- Shuts a groove with thin wires in the left half of a camera yoke, and hides the tilt motor's screws.
- Datum: the ball's centre, where the tilt axis (across) and roll axis (fore and aft) meet.
- The yoke's band is 27 mm high. Its side is flat, 61 mm left of the datum, and widens to a 48 mm disc round the tilt axis. Its back follows a 74 mm radius, with a 10 mm corner between.
- Four screw heads on a 20 mm circle round the tilt axis stand 0.5 mm proud.
- M2.5 threads, 8.5 mm above mid-height: one in the side, 30 mm behind the tilt axis; one in the back, 22° left of the roll axis.
- The roll motor, 35 mm across, sits against the yoke's back. Round it, a fixed drum, 44 mm across, begins 76 mm behind the datum.
- Rain, vibration, no load beyond handling; keep it light, as the motors carry it.
- Yearly need: 30.

A thin skin that follows a flat, a corner and an arc would need a form tool in sheet metal. For thirty pieces I sinter it in PA12 and paint it.

The skin is 1.5 mm thick, lies directly on the yoke and stays about 3 mm clear of the drum. It has the band's height of 27 mm and grows into the same 48 mm disc at the pivot. Towards the roll motor it ends 20 mm from the axis, 2.5 mm clear of the motor's rim.

The proud screw heads need room. Over them the cover carries a raised disc, 42 mm across and 2.5 mm thick, with a recess 1 mm deep and 28 mm wide inside. That leaves 1.5 mm of skin there too.

Two 2.9 mm holes match the yoke's threads. With one screw on the side and one on the back, the corner between them keeps the cover from sliding.

The model, in CadQuery:

```python
"""Yoke cover. Shuts the loom in the yoke's groove, and hides the tilt motor's screws."""

import math
import cadquery as cq

CLEAR = {2.5: 2.9, 3: 3.4, 4: 4.5, 5: 5.5}
STATOR_PCD = 20
YOKE_OUT = 61
YOKE_H = 27
YOKE_DISC = 48
YOKE_R = 66
YOKE_BACK = 74
SKIN, YOKE_COVER_END, YOKE_COVER_Z = 1.5, -20, 8.5
UP = (0, 0, 1)
LEFT = (-1, 0, 0)


def sin(angle):
    return math.sin(math.radians(angle))


def cos(angle):
    return math.cos(math.radians(angle))


def yoke_outside(grow=0):
    """A round back between two flat sides."""
    width, radius = YOKE_OUT + grow, YOKE_BACK + grow
    corner_y = -math.sqrt(radius**2 - width**2)
    return (
        cq.Workplane("XY")
        .moveTo(-width, YOKE_DISC)
        .lineTo(-width, corner_y)
        .threePointArc((0, -radius), (width, corner_y))
        .lineTo(width, YOKE_DISC)
        .close()
        .extrude(YOKE_DISC, both=True)
        .edges("|Z")
        .edges("<Y")
        .fillet(10 + grow)
    )


def yoke_side():
    """A pivot's disc on the band."""
    return (
        cq.Workplane("YZ", origin=(YOKE_COVER_END, 0, 0))
        .circle(YOKE_DISC / 2)
        .extrude(-YOKE_OUT)
        .moveTo(-YOKE_R, 0)
        .rect(2 * YOKE_R, YOKE_H)
        .extrude(-YOKE_OUT)
        .edges("|X")
        .edges(cq.selectors.BoxSelector((-2 * YOKE_OUT, -YOKE_DISC / 2 + 1, -YOKE_H), (0, -1, YOKE_H)))
        .fillet(3)
    )


YOKE_COVER_SCREWS = [
    cq.Plane((-YOKE_OUT, -30, YOKE_COVER_Z), UP, LEFT),
    cq.Plane((-YOKE_BACK * sin(22), -YOKE_BACK * cos(22), YOKE_COVER_Z), UP, (-sin(22), -cos(22), 0)),
]

part = yoke_outside(SKIN).cut(yoke_outside()).intersect(yoke_side())

# A round boss with a chamfered end, hollowed from the inside
pivot = cq.Workplane("YZ", origin=(-YOKE_OUT, 0, 0))
part = part.union(pivot.circle((YOKE_DISC - 6) / 2).extrude(-(SKIN + 1)).faces("<X").edges().chamfer(1))
part = part.cut(pivot.circle((STATOR_PCD + 8) / 2).extrude(-1))

for screw in YOKE_COVER_SCREWS:
    part = part.cut(cq.Workplane(screw).circle(CLEAR[2.5] / 2).extrude(2 * SKIN, both=True))

result = part
```
